Needed: 80 a year of the right wing's root panel for a small drone. It slides onto the body in the field and carries a rotor boom. Datum in mm: x forward from the main tube, y left (so this panel is negative), z up from the ground.

- Whole wing: NACA four-digit thickness, trailing edge 0.9 thick, on a parabolic mean line with 2.5% camber at mid-chord, set nose up 2.9°.
- Body face y −120: chord x 72 to −145, 13% thick, mean line at z 239 where x is 0. Loose tubes stand out of it: 20 diameter at (0, z 238) to y −327.5; 12 at (−68, z 233) to y −247.5. M4 screw at (36, z 239); connector 39.1 × 12.5 at (−36, z 237).
- Next panel y −380: chord x 62 to −128, 12.4% thick, mean line at z 236.3 where x is 0; its end is open inside a 0.9 skin. A 16 tube, fixed to both panels, runs on the mean line from (25, −132) through (19, −380). A 6 nylon tube for the aileron servo's and lamp's wires, bonded in, runs 1.5 lower from (−26, −175) through (−31, −380).
- Boom: 20 tube along x at y −266, z 212, nose up 1°; half-clamps at x −90 and 52, screws 32 apart; slot 44 × 4 on top from x 12; cables enter near x −60 and −14.

Loads: 34 N m from outboard at y −330; 56 N boom lift. −10 to 50 °C.

The main tube has to draw out while the 16 mm tube stays in the wing, so the bending must cross from one to the other inside this panel. I set their sleeves side by side and tie them with two solid blocks, at the root and near the main tube's end. They act about 167 mm apart, so 34 N m becomes a pair of forces of about 200 N.

PA12, sintered, lets me build sleeves, blocks, ribs and boom saddle in one hollow shell with 0.9 mm skin. The sliding bores are reamed 0.1 mm over their tubes. The main one ends at y −330.3, which leaves 2.8 mm for the plastic to shrink in the cold. The 16 mm tube is bonded, so its bore stays as printed, 0.3 mm over.

The boom lies in a saddle 24 mm wide. A printed key enters the boom's slot and stops it twisting, while gusseted ears take the clamp screws in inserts. Ribs above the saddle carry its load into the skins. The root rib is 3 mm thick, and a hollow spigot leads into the next panel.

The part in FreeCAD (millimetres):

```python
"""Right inner wing. It is drawn as the left one, with y positive, and mirrored at the end."""

import math
import FreeCAD as App
import Part
from FreeCAD import Vector

FAR = 1500  # beyond every piece
LAP, BOND = 8, 0.15  # length and glue line of a lap
INCIDENCE, CAMBER = 2.9, 0.025
ROOT_Y = 120
MID_Y = 380
TIP_Y = 980
WING = {ROOT_Y: (72, -145, 239, 0.13), TIP_Y: (39, -90, 230, 0.11)}  # leading edge, trailing edge, height at the spar, thickness
SKIN, RIB, EDGE = 0.9, 1.2, 0.9  # skin, ribs and trailing edge of the flying surfaces
SLIP = 2 * BOND
MAIN_SPAR, REAR_SPAR = (0, 238, 20, 330), (-68, 233, 12, 250)  # x, z, diameter, y of the sleeve's end
SPAR_PLAY = 0.1
SPAR_LINE = ((25, 132), (7.5, 823))  # in plan
OUTER_SPAR = (16, SPAR_LINE[0][1], 665)
SPLICES, SPAR_WEB = ((ROOT_Y, 156), (290, MAIN_SPAR[3] + 3)), 4  # blocks that tie the outer spar's sleeve to the main spar's; the web to both skins
CONDUIT, CONDUIT_OFFSET = (6, 175, 645), (-50, 0, -1.5)  # the wires' tube: diameter and ends in y; its offset from the outer spar's axis
ROOT_PLUG = (-36, 237)
ROOT_SCREW = (36, 239)
ROOT_WALL = 3
PLUG_FLANGE = (39.1, 12.5)
PLUG_BODY = (26, 9)
PLUG_PITCH = 33.3
PLUG_BACK = 11
PLUG_SUNK = 6.7 / 2
WING_RIBS = (185, 251, 290, 331, 440, 500, 560, 640, 730, 820, 885, 956)
RIB_HOLES = (0.62, 0.68)
LOOM_WAY = 16
BOOM_Y, BOOM_Z, BOOM_PITCH, BOOM_D = 266, 212, 1, 20
PYLON_X = (-104, 61)
PYLON_CLAMPS = (-90, 52)
SADDLE_W = 24
BOOM_SLOTS = (-60, -14)
CLAMP_W = 8
CLAMP_PITCH = 32
CLAMP_SPAN = 40
CLAMP_GAP = 0.5
PYLON_KEYS = [(12, 56)]
KEY_W = 4
METRIC = {2: (3.8, 2, 1.5, 2.4, 3), 2.5: (4.5, 2.5, 2, 2.9, 4), 3: (5.5, 3, 2.5, 3.4, 4), 4: (7, 4, 3, 4.5, 6)}


def block(xs, ys, zs):
    """A box between the given limits."""
    low = [min(v) for v in (xs, ys, zs)]
    return Part.makeBox(*(abs(v[1] - v[0]) for v in (xs, ys, zs)), Vector(*low))


def rod(start, end, d):
    """A round boss or hole from one point to another."""
    way = Vector(end) - Vector(start)
    return Part.makeCylinder(d / 2, way.Length, Vector(start), way)


def insert_hole(at, way, m, room=1.5):
    """Seat of a heat-set insert, with room for the screw's tip."""
    return rod(at, Vector(at) + Vector(way) * (METRIC[m][4] + room), m + 1)


def lead_in(at, way, d, edge=1.0):
    return Part.makeCone(d / 2 + edge, d / 2, edge, Vector(at), Vector(way))


def cut_all(body, tools):
    """The body less each of the tools in turn."""
    for tool in tools:
        body = body.cut(tool)
    return body


def placed(shape, frame):
    return shape.transformed(frame.toMatrix())


def between(a, b, t):
    return [u + (v - u) * t for u, v in zip(a, b)]


def slab(shape, xs):
    """What lies of a body between the given limits."""
    return shape.common(block(xs, (-FAR, FAR), (-FAR, FAR)))


def half_thickness(u, chord, thick):
    """NACA four-digit thickness at the share u of the chord, with a blunt trailing edge."""
    return 5 * thick * chord * (0.2969 * math.sqrt(u) - 0.126 * u - 0.3516 * u ** 2 + 0.2843 * u ** 3 - 0.1036 * u ** 4) + u * EDGE / 2


def mean_line(x, lead, trail):
    """Height of the mean line at x over its height at the spar."""
    arch = lambda at: 4 * CAMBER * (lead - at) * (at - trail) / (lead - trail)
    return arch(x) - arch(0) + x * math.tan(math.radians(INCIDENCE))


def aerofoil(lead, trail, thick, inset=0.0):
    """A section in the XZ plane; with inset, the room inside a skin that thick."""
    chord = lead - trail
    last = max(k / 500 for k in range(150, 501) if half_thickness(k / 500, chord, thick) >= inset + 0.4)
    nose = lead - 1.3 * inset
    faces = []
    for up in (1, -1):
        points = [Vector(nose, 0, mean_line(nose, lead, trail))]
        for k in range(1, 9):
            u = last * (k / 8) ** 2 + 1.3 * inset / chord * (1 - k / 8)
            slope = math.atan((half_thickness(u + 0.001, chord, thick) - half_thickness(u, chord, thick)) / (0.001 * chord))
            x = lead - u * chord - inset * math.sin(slope)
            points.append(Vector(x, 0, mean_line(x, lead, trail) + up * (half_thickness(u, chord, thick) - inset * math.cos(slope))))
        faces.append(points)
    outline = faces[0][::-1] + faces[1][1:]
    curve = Part.BSplineCurve()
    curve.interpolate(Points=outline, Parameters=[float(k) for k in range(17)])
    return Part.Wire([curve.toShape(), Part.makeLine(outline[-1], outline[0])])


def wing_row(y):
    return between(WING[ROOT_Y], WING[TIP_Y], (y - ROOT_Y) / (TIP_Y - ROOT_Y))


def wing_point(x, y):
    """A point on the wing's mean surface."""
    lead, trail, z, _ = wing_row(y)
    return Vector(x, y, z + mean_line(x, lead, trail))


def wing_section(y, lead, trail, z, thick, inset=0.0):
    return aerofoil(lead, trail, thick, inset).translated(Vector(0, y, z))


def wing(y0, y1, inset=0.0):
    return Part.makeLoft([wing_section(y, *wing_row(y), inset) for y in (y0, y1)], True, True)


def plug_block():
    """Taken from a room, in a plug's frame: Z out of the root face."""
    return block((-22, 22), (-8.5, 8.5), (-PLUG_BACK, 0))


def plug_seat(play):
    tools = [
        block(*((-v / 2 - play, v / 2 + play) for v in PLUG_FLANGE), (-PLUG_SUNK - 1, 1)),
        block(*((-v / 2 - play, v / 2 + play) for v in PLUG_BODY), (-PLUG_BACK - 1, 0)),
    ]
    for way in (-1, 1):
        tools.append(insert_hole((way * PLUG_PITCH / 2, 0, -PLUG_SUNK - 1), (0, 0, -1), 2.5))
    return tools


def spar_point(y, offset=(0, 0, 0)):
    a, b = (wing_point(*end) for end in SPAR_LINE)
    return a + (b - a) * ((y - a.y) / (b.y - a.y)) + Vector(*offset)


def loom_point(y):
    return wing_point(round(spar_point(y, CONDUIT_OFFSET).x) - LOOM_WAY, y)


def rib_hole(y):
    lead, trail, _, thick = wing_row(y)
    return round(0.42 * thick * (lead - trail))


def powder_ways(y):
    """Centres and diameters of a rib's holes in the nose cell and, behind the rear spar, in the tail cell."""
    nose, rear = (wing_point(round(share * x), y) for share, x in zip(RIB_HOLES, wing_row(y)))
    return [(nose, rib_hole(y))] + [(rear, 8)] * (y < REAR_SPAR[3])


def wing_ribs(y0, y1):
    """Taken from a panel's room: ribs that hold the conduit and are open to every cell."""
    ribs = []
    for y in (y for y in WING_RIBS if y0 < y < y1):
        z = spar_point(y).z
        rib = block((-200, 200), (y - RIB / 2, y + RIB / 2), (z - 30, z + 30))
        for at, d in [*powder_ways(y), (spar_point(y, CONDUIT_OFFSET), CONDUIT[0] + SLIP), (loom_point(y), rib_hole(y))]:
            rib = rib.cut(rod((at.x, y - RIB, at.z), (at.x, y + RIB, at.z), d))
        ribs.append(rib)
    return ribs


def spar_web(y0, y1):
    """Taken from a panel's room: the web by which the spar is bonded to both skins."""
    corners = [Vector(spar_point(y).x + way * SPAR_WEB / 2, y, 200) for y, way in ((y0, -1), (y0, 1), (y1, 1), (y1, -1))]
    return Part.Face(Part.makePolygon(corners + corners[:1])).extrude(Vector(0, 0, 70))


def spar_bore(d, y0, y1):
    return rod(spar_point(y0), spar_point(y1 + SLIP), d + SLIP)


def boom_key(x0, x1, play):
    """Key that reaches from a saddle through the boom's wall."""
    r = (KEY_W - play) / 2
    a, b = x0 + play / 2 + r, x1 - play / 2 - r
    z = BOOM_D / 2 - 1.5
    outline = Part.Wire([
        Part.LineSegment(Vector(a, -r, z), Vector(b, -r, z)).toShape(),
        Part.Arc(Vector(b, -r, z), Vector(b + r, 0, z), Vector(b, r, z)).toShape(),
        Part.LineSegment(Vector(b, r, z), Vector(a, r, z)).toShape(),
        Part.Arc(Vector(a, r, z), Vector(a - r, 0, z), Vector(a, -r, z)).toShape(),
    ])
    return Part.Face(outline).extrude(Vector(0, 0, 3.2))


def clamp_pad(x):
    """Ears for a boom clamp, on the upper side of the tube."""
    half = [(CLAMP_SPAN / 2, CLAMP_GAP), (CLAMP_SPAN / 2, 7), (5, 16)]
    gusseted = [Vector(x - CLAMP_W / 2 - 0.5, side * y, z) for side in (1, -1) for y, z in half[::side]]
    return Part.Face(Part.makePolygon(gusseted + gusseted[:1])).extrude(Vector(CLAMP_W + 1, 0, 0))


def make_left_inner_wing():
    screw_x, screw_z = ROOT_SCREW
    boom_frame = App.Placement(Vector(0, BOOM_Y, BOOM_Z), App.Rotation(Vector(0, 1, 0), -BOOM_PITCH))
    plug_frame = App.Placement(Vector(ROOT_PLUG[0], ROOT_Y, ROOT_PLUG[1]), App.Rotation(Vector(1, 0, 0), 90))

    pylon = block(PYLON_X, (-SADDLE_W / 2, SADDLE_W / 2), (CLAMP_GAP, CLAMP_GAP + 20))
    pylon = pylon.makeFillet(4, [e for e in pylon.Edges if e.BoundBox.ZLength > 1])
    panel = wing(ROOT_Y, MID_Y).fuse(placed(pylon, boom_frame))

    tools = wing_ribs(ROOT_Y, MID_Y)
    for x, z, d, half in (MAIN_SPAR, REAR_SPAR):  # sleeves and shear webs
        tools.append(rod((x, ROOT_Y, z), (x, half + 3, z), d + 2.6))
        tools.append(block((x - RIB / 2, x + RIB / 2), (ROOT_Y, half + 2), (z - 20, z + 20)))
    tools.append(rod(spar_point(ROOT_Y), spar_point(MID_Y), OUTER_SPAR[0] + 3.4))
    for ys in SPLICES:
        tools.append(block((MAIN_SPAR[0], spar_point(ys[0]).x), ys, (MAIN_SPAR[1] - 6, MAIN_SPAR[1] + 6)))
    tools.append(spar_web(MAIN_SPAR[3] + 1, MID_Y))
    for xs in ((0, 80), (-150, -78)):  # ribs over the pylon's clamps
        tools.append(block(xs, (BOOM_Y - 1, BOOM_Y + 1), (200, 270)))
    tools.append(block((-3, 3), (-8, 4), (5, 20)).translated(loom_point(BOOM_Y)))  # the boom's loom is glued to this pad
    tools.append(rod((screw_x, ROOT_Y, screw_z), (screw_x, ROOT_Y + 9, screw_z), 10))
    tools.append(placed(plug_block(), plug_frame))
    panel = panel.cut(cut_all(wing(ROOT_Y + ROOT_WALL, MID_Y - 2, SKIN), tools))

    # the hollow spigot that reaches from the panel's closed end into the next panel
    panel = panel.fuse(wing(MID_Y - 1, MID_Y + LAP - 0.5, SKIN + BOND))
    panel = panel.cut(slab(wing(MID_Y - 4, MID_Y + LAP, 2 * SKIN + 0.3), (0.5 * wing_row(MID_Y)[1], FAR)))
    panel = panel.fuse(slab(wing(MID_Y - 6, MID_Y + LAP - 1, SKIN + 0.5), [spar_point(MID_Y).x + x for x in (-12, 12)]))  # collar that carries the sleeve through the lap

    tools = []
    for x, z, d, half in (MAIN_SPAR, REAR_SPAR):
        tools.append(rod((x, ROOT_Y, z), (x, half + SLIP, z), d + SPAR_PLAY))
        tools.append(rod((x, ROOT_Y, z), (x, half + 4, z), d - 4))
        tools.append(lead_in((x, ROOT_Y, z), (0, 1, 0), d))
    tools.append(spar_bore(*OUTER_SPAR))
    tools.append(rod(spar_point(ROOT_Y - 1), spar_point(OUTER_SPAR[1] + 1), 10))
    for at, d in ((wing_point(screw_x + 15, ROOT_Y), 11), powder_ways(ROOT_Y)[1], *powder_ways(BOOM_Y - 2)):
        tools.append(rod(at, at + Vector(0, ROOT_WALL + 1, 0), d))
    tools.append(insert_hole((screw_x, ROOT_Y, screw_z), (0, 1, 0), 4))
    tools += [placed(tool, plug_frame) for tool in plug_seat(0.2)]
    panel = cut_all(panel, tools)

    tools = []
    for x in PYLON_CLAMPS:
        panel = panel.fuse(placed(clamp_pad(x), boom_frame))
        for y in (-CLAMP_PITCH / 2, CLAMP_PITCH / 2):
            tools.append(insert_hole((x, y, CLAMP_GAP), (0, 0, 1), 3))
    tools.append(rod((-200, 0, 0), (200, 0, 0), BOOM_D))
    tools.append(block((PYLON_CLAMPS[0] + 8, PYLON_CLAMPS[1] - 8), (-10.5, 10.5), (0, 11.5)))
    tools.append(block((BOOM_SLOTS[0] - 4, BOOM_SLOTS[1] + 1), (-10.5, 10.5), (0, 18)))  # cable way into the wing
    panel = cut_all(panel, [placed(tool, boom_frame) for tool in tools])
    for x0, x1 in PYLON_KEYS:
        panel = panel.fuse(placed(boom_key(x0, x1, 0.2), boom_frame))
    return panel.removeSplitter()


piece = make_left_inner_wing()

result = piece.mirror(Vector(0, 0, 0), Vector(0, 1, 0))
Part.show(result)
```
